- Guides the upright stem of a float in the block at the end of a buoy's arm.
- Datum: mid-height of the block, which is 22 mm high and 22 mm wide, with a Ø17 hole through it.
- The stem is anodised aluminium, Ø13.7 over 41 mm each side of its middle, with 3 mm wide grooves every 10 mm, up to 30 mm from the middle. It must slide freely by hand, also when wet.
- Ø16 shoulders on the stem, 48 mm above and below its middle, land on the bush's ends and limit the travel. At least 30 mm is needed each way.
- An M5 screw with a cone point comes in from one side at the datum and locks the stem.
- Worst load: 70 N sideways on the float, up to 246 mm below the datum.
- Fresh water, 0 to 50 °C; 120 pieces a year.

Aluminium sliding in aluminium would wear through its anodising, so the guide is acetal, turned from rod.

It is 17.1 mm across for a Ø17 hole, and the 0.1 mm of interference holds it without glue. The bore is 14 mm. Its 0.3 mm of play on the stem covers the squeeze of the press fit and the swelling in water.

A Ø19 collar stands 7 mm above the block. It sets the press depth and lengthens the guide to 29 mm. It also meets the upper shoulder after exactly 30 mm of downward travel, so it can't be taller.

With the stem right down, a groove lies at the bush's lower mouth, and the shaft bears over only about 18 mm. The knock then presses about 1 kN just above that mouth, which is why the bush runs the full height of the block. A Ø5.5 hole on one side lets the M5 screw reach the stem.

The part in CadQuery (millimetres):

```python
"""Stem bush."""

import cadquery as cq

BAR = 22  # height and width of the block at the arm's end
EDGE = 1
BUSH_D, BUSH_TIGHT, BUSH_FLANGE_D, BUSH_FLANGE_H, BUSH_HOLE = 17, 0.1, 19, 7, 5.5
STEM_D = 14

bush = (
    cq.Workplane("XY")
    .workplane(offset=-BAR / 2)
    .circle((BUSH_D + BUSH_TIGHT) / 2)
    .extrude(BAR)
    .faces(">Z")
    .workplane()
    .circle(BUSH_FLANGE_D / 2)
    .extrude(BUSH_FLANGE_H)
    .faces(">Z")
    .workplane()
    .hole(STEM_D)
)
bush = bush.faces(">Z").edges(cq.selectors.RadiusNthSelector(-1)).chamfer(EDGE)
bush = bush.faces("<Z").edges().chamfer(0.3)

# A hole through one side of the wall
bush = bush.cut(cq.Workplane("YZ").circle(BUSH_HOLE / 2).extrude(BUSH_D / 2 + 1))

result = bush
```
